Three of these posts hold the upper plate of a racing quadcopter 25 mm above the lower one. That makes 6,000 a year. An M3 screw enters each end along the axis, between 4 and 5.2 mm deep.

At the nose, the tips of a spinning propeller pass 4.1 mm from the post's axis, so leave air there. At the tail, a cable tie binds two power leads against the post and mustn't slide. Assemblers hold the post in their fingers while they drive the screws.

In a hard upside-down landing one post may take the whole 100 N along its axis. The posts are in plain view and live outdoors, in dry weather.

A 5 mm diameter leaves 1.6 mm between post and propeller tip, and still gives 1 mm of wall around an M3 thread. Over the threaded ends, 100 N on π/4 × (5² − 3²) = 12.6 mm² is only 8 MPa, so aluminium 6061-T6 is ample.

The post is turned from knurled bar, cut to 25 mm and tapped 7 mm deep at both ends, which leaves room beyond the longest screw. A 2.5 mm hole runs right through, which saves a little mass.

The diamond knurl is just 0.08 mm deep. It gives fingers and the cable tie a grip without adding to the diameter near the blades. The end edges are broken by 0.2 mm, so the faces sit flat on the plates. Red anodising protects the surface and gives it its colour.

The model, in build123d:

```python
"""Standoff. M3 at each end, and a diamond knurl all along."""

import math
from build123d import *

UP = (Align.CENTER, Align.CENTER, Align.MIN)
POST_D, POST_L, POST_THREAD, POST_EDGE = 5, 25, 7, 0.2
KNURL_TEETH, KNURL_ROWS, KNURL_PITCH, KNURL_DEPTH = 14, 29, 1.6, 0.08

across, along = 0.42 * math.pi * POST_D / KNURL_TEETH, 0.42 * KNURL_PITCH
with BuildPart() as diamond:
    with BuildSketch(Plane.YZ.offset(POST_D / 2)):
        Polygon((across, 0), (0, along), (-across, 0), (0, -along), align=None)
    extrude(amount=-KNURL_DEPTH, taper=60)
with BuildPart() as post:
    Cylinder(POST_D / 2, POST_L, align=UP)
    chamfer(post.edges().filter_by(GeomType.CIRCLE), POST_EDGE)
    Hole(2.5 / 2)
    with Locations((0, 0, 0), (0, 0, POST_L - POST_THREAD)):
        Cylinder(3 / 2, POST_THREAD, align=UP, mode=Mode.SUBTRACT)
    first = (POST_L - (KNURL_ROWS - 1) * KNURL_PITCH / 2) / 2
    with Locations(*[Location((0, 0, first + row * KNURL_PITCH / 2), (0, 0, row * 180 / KNURL_TEETH)) for row in range(KNURL_ROWS)]):
        with PolarLocations(0, KNURL_TEETH):
            add(diamond.part, mode=Mode.SUBTRACT)

result = post.part
```
